Please design the seat between a tilting thrust pad and the screw that carries it. The pad is mild steel and must rock freely on the screw while 31.25 kN passes through.

Take the pad's underside as datum. The pad has a round pocket there, 56 mm in diameter and 12 deep. The screw's nose is 24 in diameter, with a hardened dome of 400 mm radius, and its tip must stand 2 mm above the datum. The nose rises 9 mm from a hexagon 30 across flats.

The screw must stay within 0.3 mm of its place under the pad, because the oil film depends on the pivot's position. For a pad change the rotor is jacked up 4 mm. The pad is then lifted and drawn out sideways, with your part in it.

It runs in oil of up to 55 °C for 25 years. Yearly need: 400.

A dome on a flat touches over a very small circle. With 31.25 kN on a radius of 400, that circle is about 4.4 in radius, and the peak pressure is 1.5·31,250/(π·4.36²) = 785 MPa. Mild steel would dent, so the disc is turned from 42CrMo4, hardened and ground.

Above the dome it is 10 thick and spreads the load over the pocket's floor. Inside its 1 mm chamfer the average is 31,250/2,290 = 14 MPa, but the load doesn't spread evenly: right above the dome about 785/(1 + (10/4.36)²) = 125 MPa is left. Mild steel yields at about 235 MPa, so the soft pad bears it.

A recess of 24.6 keeps the 24 nose within 0.3 of its place. It is only 3 deep, because the pad has to rise off the nose within the 4 that the jacks give. The recess's floor has a corner radius of 0.5.

The outside is 0.04 larger than the pocket. This press fit keeps the disc in the pad when the pad is drawn out.

The model, in build123d:

```python
"""Support disc, drawn upside down: z = 0 is the face that bears on the pocket's floor, and the recess for the screw's nose opens upward.
The pad's underside lies at z = 12."""

from build123d import *

SMALL_EDGE = 0.5
EDGE = 1
PRESS = 0.04
SUPPORT_NOSE_D = 24
DISC_D = 56
DISC_T = 13
DISC_RECESS = 3
NOSE_PLAY = 0.6
UP = (Align.CENTER, Align.CENTER, Align.MIN)
d = DISC_D + PRESS
high = DISC_T
recess_d = SUPPORT_NOSE_D + NOSE_PLAY
recess = DISC_RECESS

with BuildPart() as disc:
    Cylinder(d / 2, high, align=UP)
    with Locations((0, 0, high)):
        Hole(recess_d / 2, recess)
    fillet(disc.edges().filter_by(GeomType.CIRCLE).group_by(Axis.Z)[1], SMALL_EDGE)
    chamfer(disc.edges().group_by(Axis.Z)[0], EDGE)

result = disc.part
```
